Each 50 cc cylinder of a two-stroke engine has its own silencer, slung lengthwise under a helicopter, and this is its main chamber. A cone closes each end; the cones are turned to match the chamber and enter it by 8 mm. One ring hanger, 12 mm wide and bored to suit, grips it with its middle 16 mm behind the front end. A leg tube crosses above, 112 mm behind the front end, with its underside 26 mm over the chamber's axis. The gas is hot and pulses 130 times a second. The assembly must be gas-tight and light. We need 400 a year.

The crossing leg sets the diameter. A 48 mm tube leaves 2 mm under it, and a larger one would soon touch.

Length then gives the volume. At 235 mm and 46 mm bore the chamber holds 390 cm³, nearly eight times the cylinder's 50 cm³, for the pulses to expand in. How quiet that is must be measured.

It is plain 6061 tube with a 1 mm wall, sawn square at both ends and welded to the cones. It weighs about 94 g, and steel would weigh nearly three times that. The hanger grips from 10 to 22 mm behind the front end, so it sits clear of the weld and of the cone's 8 mm spigot. Aluminium softens when hot, so the wall's temperature near the inlet is the thing to check first.

CAD program (OpenSCAD, mm):

```openscad
// Silencer barrel.

$fn = 96;

SILENCER_L = 235;
SILENCER_D = 48;
SILENCER_WALL = 1;
eps = 0.01;

d = SILENCER_D;
bore = SILENCER_D - 2 * SILENCER_WALL;
length = SILENCER_L;

difference() {
    cylinder(d = d, h = length);
    translate([0, 0, -eps])
        cylinder(d = bore, h = length + 2 * eps);
}
```
